- Datum: the centre of a gripper's folding hub, with X and Y in the flat sheet.
- The part lies under one triangular flap and ties a shrinking core above it to a paper face below.
- Hinge R follows Y = 0. The flap folds up there, away from this layer, by up to 180°, and this layer is the flexure.
- Hinge V runs from (12.5, 0) to (0, 12.5). The flap folds down there, toward this layer, by up to 90°. The core has to lie bare along V, and the paper below is cut back 1.25 mm from the line.
- A slit's edge lies at X = 0.75 mm. Holes of 6 mm are centred on both ends of V.
- The core can bend R with at most 0.028 mN m per mm.
- Panels are drawn singly, with a hair gap at R so that they can turn.
- Exposure: one heating in air at up to 130 °C. Quantity: 80 a year.

The two hinges ask for opposite things: at R the layer must run through and flex, and at V it must be gone.

I use double-sided silicone tape on a 0.025 mm polyester carrier, 0.075 mm in all, rated for 200 °C. The soft adhesive adds little stiffness, and the carrier needs only about 0.005 mN m per mm to curl, a fifth of what the core gives.

Along V a laser-cut channel takes the tape back 1.25 mm from the line, level with the paper, so the bared core can shorten. Along R the tape is whole in the real sheet. This piece is the flap's share of it and stops 0.03 mm from the line, half of the drawn gap.

The slit and the two holes trim the rest. The result is a right triangle with its two sharp corners hollowed: 8.75 mm along R, and just under 9.6 mm along the slit.

CAD program (build123d, mm):

```python
"""Lower inner flap film. Its origin lies at X = Y = HINGE / 3 (4.17) from the hub's centre, at half the film's thickness."""

import functools
from collections import namedtuple
from build123d import *

PLATE = 25
HINGE = PLATE / 2  # leg of a pop-up hinge's 45 degree flap
ROOT = 30  # centre slit to the knuckle, the inner finger joint
MIDDLE = 27  # knuckle to the tip joint
TIP = 26
LENGTH = ROOT + MIDDLE + TIP
SLIT = 1.5  # one pass of the smallest cutter, and wide enough that its edges don't jam when the hub sags
RELIEF = 6  # hole at each slit tip
VALLEY_CHANNEL = 2.5
RIDGE_CHANNEL = 2 * VALLEY_CHANNEL
FINGER_CHANNEL = 2
OVERRUN = 1.5  # of a channel past the ends of its crease
BEND = {"valley": 0.9, "ridge": 1.8, "finger": 0.8}
PAPER, CARRIER, ADHESIVE, CORE = 0.2, 0.025, 0.025, 0.25
FILM = round(CARRIER + 2 * ADHESIVE, 3)
Stock = namedtuple("Stock", "material thickness grade finish")
STOCK = {
    "skin": Stock("card", PAPER, "white paper, 140 g/m2", "white paper"),
    "film": Stock("PET", FILM, f"white double-sided tape for 200 C: polyester carrier {CARRIER}, soft silicone adhesive {ADHESIVE} a face", "white plastic"),
    "core": Stock("PS", CORE, "biaxially prestrained polystyrene shrink film, 50 percent both ways from 100 C", "#6e6058 plastic"),
}
STRIP = 2
PARTING = {"valley": 2 * (PAPER + FILM), "ridge": 0.06, "finger": 0.06}  # left undrawn between a film's shares, so that they can turn
QUARTERS = {"front left": (-1, -1), "front right": (1, -1), "rear left": (-1, 1), "rear right": (1, 1)}
OUTER_TIP, INNER_TIP = (0, PLATE - HINGE), (HINGE, 0)  # tips of the centre slit and of the finger slit
VALLEY_END, RIDGE_END, CENTRE = (HINGE, PLATE), (0, PLATE), (0, 0)
PANELS = {
    "plate": (ROOT / 2, PLATE / 2),
    "outer flap": (HINGE / 3, PLATE - HINGE / 3),
    "inner flap": (HINGE / 3, HINGE / 3),
    "middle": (ROOT + MIDDLE / 2, PLATE / 2),
    "tip": (LENGTH - (TIP - FINGER_CHANNEL / 2) / 2, PLATE / 2),
}


def across(x):
    return (x, 0), (x, PLATE)


PATTERN = {
    "outer valley": ("valley", (OUTER_TIP, VALLEY_END), ("plate", "outer flap")),
    "inner valley": ("valley", (INNER_TIP, OUTER_TIP), ("plate", "inner flap")),
    "outer ridge": ("ridge", (OUTER_TIP, RIDGE_END), ("outer flap",) * 2),
    "inner ridge": ("ridge", (INNER_TIP, CENTRE), ("inner flap",) * 2),
    "knuckle": ("finger", across(ROOT), ("plate", "middle")),
    "tip joint": ("finger", across(ROOT + MIDDLE), ("middle", "tip")),
}
CHANNELS = {"valley": ("lower", VALLEY_CHANNEL), "finger": ("lower", FINGER_CHANNEL), "ridge": ("upper", RIDGE_CHANNEL)}
POP_UPS = {
    "front": ("outer", "front left", "front right"),
    "left": ("inner", "front left", "rear left"),
    "right": ("inner", "front right", "rear right"),
    "rear": ("outer", "rear left", "rear right"),
}
Crease = namedtuple("Crease", "kind on moves frame length way")


def spot(quarter, point):
    """A point of the rear right quarter, mirrored into another."""
    return Vector(QUARTERS[quarter][0] * point[0], QUARTERS[quarter][1] * point[1])


def crease(quarter, line, other=None, backward=False):
    kind, ends, panels = PATTERN[line]
    on, moves = (quarter, panels[0]), (other or quarter, panels[1])
    if backward:
        on, moves = moves, on
    a, b = (spot(quarter, p) for p in ends)
    if (b - a).cross(spot(moves[0], PANELS[moves[1]]) - a).Z < 0:
        a, b = b, a
    return Crease(kind, on, moves, Plane((a + b) / 2, b - a, (0, 0, 1)), (b - a).length, 1 if kind == "ridge" else -1)


def all_creases():
    """Eight valleys, four ridges and eight finger joints."""
    found = {}
    for side, (ring, near, far) in POP_UPS.items():
        found[f"{near} {ring} valley"] = crease(near, f"{ring} valley")
        found[f"{side} ridge"] = crease(near, f"{ring} ridge", far)
        found[f"{far} {ring} valley"] = crease(far, f"{ring} valley", backward=True)
    for quarter in QUARTERS:
        for line in ("knuckle", "tip joint"):
            found[f"{quarter} {line}"] = crease(quarter, line)
    return found


CREASES = all_creases()


def stock(layer):
    return STOCK[layer.split()[-1]]


@functools.cache
def blank():
    """The outline, slits and relief holes, which go through all layers."""
    with BuildSketch() as sheet:
        Rectangle(2 * LENGTH, 2 * PLATE)
        Rectangle(SLIT, 2 * (PLATE - HINGE), mode=Mode.SUBTRACT)
        with GridLocations(LENGTH + HINGE, 0, 2, 1):
            Rectangle(LENGTH - HINGE, SLIT, mode=Mode.SUBTRACT)
        with PolarLocations(HINGE, 4):
            Circle(RELIEF / 2, mode=Mode.SUBTRACT)
    return sheet.sketch


def along_creases(widths):
    """A band on each crease of the kinds named, of that kind's width."""
    with BuildSketch() as bands:
        for line in CREASES.values():
            if line.kind in widths:
                with Locations(line.frame.location):
                    Rectangle(line.length + 2 * OVERRUN, widths[line.kind])
    return bands.sketch


def channels(face):
    """The widths cut from skin and film on the upper or lower face, where a crease folds toward it."""
    return {kind: width for kind, (side, width) in CHANNELS.items() if side == face}


@functools.cache
def pattern(layer):
    """A flat layer, as a face for each link."""
    face, kind = layer.partition(" ")[::2]
    widths = dict.fromkeys(BEND, STRIP) if layer == "core" else {"skin": BEND, "film": PARTING}[kind] | channels(face)
    sheet, bands = blank(), along_creases(widths)
    with BuildSketch() as links:
        add(sheet)
        add(bands, mode=Mode.SUBTRACT)
    return links.sketch


def face_at(sketch, point):
    return next(face for face in sketch.faces() if face.is_inside(point))


@functools.cache
def panel(name, layer):
    """One link's part of a layer. Turned over, it serves the mirrored quarters."""
    origin, thickness = Vector(PANELS[name]), stock(layer).thickness
    face = face_at(pattern(layer), origin)
    with BuildPart() as piece:
        with BuildSketch(Plane.XY.offset(-thickness / 2)):
            with Locations(-origin):
                add(face)
        extrude(amount=thickness)
    return piece.part


result = panel('inner flap', 'lower film')
```
